This piece joins a glove's thumb to its hand and folds each time the thumb's base joint bends, through 60°. The datum is the plane where the thumb's leather begins, 18 mm ahead of the joint's axis. There the thumb's section is a round of 12.5 mm radius, drawn out 4 mm toward the palm. The back panel, 20 mm wide, begins only 3 mm ahead of that plane, and an outer band covers the strip from 0.5 to 5.5 mm. Behind the plane the hand leaves 17 mm of room on the back but only 7 mm at the tightest place, which lies 25° to the right of the palm's middle, seen from the hand. Over the knuckle a strip up to 8 mm wide may run on further. Webbing lies inside. Twenty are needed a year.

Cloth that folds through 60° all day should be thin and soft, so this is a 0.8 mm knit, laser-cut flat and closed into a tube. Leather would bunch up in the short side. The model shows the tube as sewn. Its blank is the tube unrolled, with 5 mm more at both edges of the closing seam and along the front and rear edges, but none round the tongue: 94 mm wide for a girth of 84 mm, and 31 mm long at the tongue. Without this the tube would come out about 10 mm too tight and have nothing to sew to the thumb. The front 5 mm lies forward, inside the thumb; turned back, it would meet the rear 5 mm and make the short side three layers thick. The rear 5 mm is turned in where the tube is sewn to the hand, so the tube grows no longer there. A 5 mm slit on each side of the tongue lets it turn.

The tube's rear edge is cut aslant. It is about 15 mm long toward the back and 5 mm at the tightest place, so it stays clear of the palm when the thumb closes. A tongue about 6.5 mm wide runs 23 mm back over the knuckle. That is 5 mm past the joint's axis, so the skin stays covered when the thumb bends.

In front, the back of the tube runs on by 3 mm to meet the back panel. The seam then lies in the middle of the outer band's width, which protects it from wear.

The model, in build123d:

```python
"""Thumb gusset."""

import math
from build123d import *

CLOTH = 0.8
FINGER = (12, 9.6, 26, ((70, 29), (20, 25)))
LITTLE = (10.5, 8.4, 22, ((70, 28), (20, 23)))
THUMB = (12.5, 10, 15, ((40, 43),))
KEEL = 4  # a digit is cut this much deeper on the palm's side, for its guides
GUSSETS, TONGUE_ARC = {FINGER: (10, 0.5, 180, 26), LITTLE: (9.5, 6.5, 90, 25), THUMB: (10, 4, 205, 23)}, 30
BAND_W = 5
BAND_X = {FINGER: 2.5, LITTLE: 0.5, THUMB: 0.5}
FAR = 600


def sin(angle):
    return math.sin(math.radians(angle))


def cos(angle):
    return math.cos(math.radians(angle))


def region(x=(-FAR, FAR), y=(-FAR, FAR), z=(-FAR, FAR)):
    """A block that trims a panel to its seams."""
    return Solid.make_box(x[1] - x[0], y[1] - y[0], z[1] - z[0], Plane((x[0], y[0], z[0])))


def girdle(radius, top=0, bottom=KEEL):
    """A digit's section: a round, drawn out toward the palm's side."""
    with BuildSketch() as outline:
        with Locations((0, -(top + bottom) / 2)):
            SlotCenterToCenter(bottom - top, 2 * radius, rotation=90)
    return outline.sketch


def back_seam(size):
    """The back is sewn to the gusset under the first band."""
    return BAND_X[size] + BAND_W / 2


def back_arc(size):
    return 2 * math.degrees(math.asin(size[1] / size[0]))


def root_trim(size, tabs=()):
    """Cloth round a digit's root is cut aslant, and ends clear of the webs. Tabs (start, length, arc) run on along its back."""
    mean, less, short, tongue = GUSSETS[size]
    with BuildPart() as kept:
        add(region((-tongue, 0), *[(-2 * size[0], 2 * size[0])] * 2))
        split(bisect_by=Plane((-mean, 0, -KEEL / 2), z_dir=(size[0], -less * sin(short), -less * cos(short))))
        for start, length, arc in tabs:
            with BuildSketch(Plane.YZ.offset(start)):
                Polygon((0, 0), *((side * 2 * size[0] * sin(arc / 2), 2 * size[0] * cos(arc / 2)) for side in (1, -1)), align=None)
            extrude(amount=length)
    return kept.part


def tongues(size):
    """Only a gusset's back runs on: over the knuckle, and under the first band."""
    return [(-GUSSETS[size][-1], GUSSETS[size][-1], TONGUE_ARC), (0, back_seam(size), back_arc(size))]


size = THUMB

# The tube as sewn. Its flat blank has 5 mm more at both edges of the closing seam and along front and rear, but none round the tongue
with BuildPart() as tube:
    with BuildSketch(Plane.YZ):
        add(girdle(size[0]))
        add(girdle(size[0] - CLOTH), mode=Mode.SUBTRACT)
    extrude(amount=2 * GUSSETS[size][-1], both=True)
    add(root_trim(size, tongues(size)), mode=Mode.INTERSECT)

result = tube.part
```
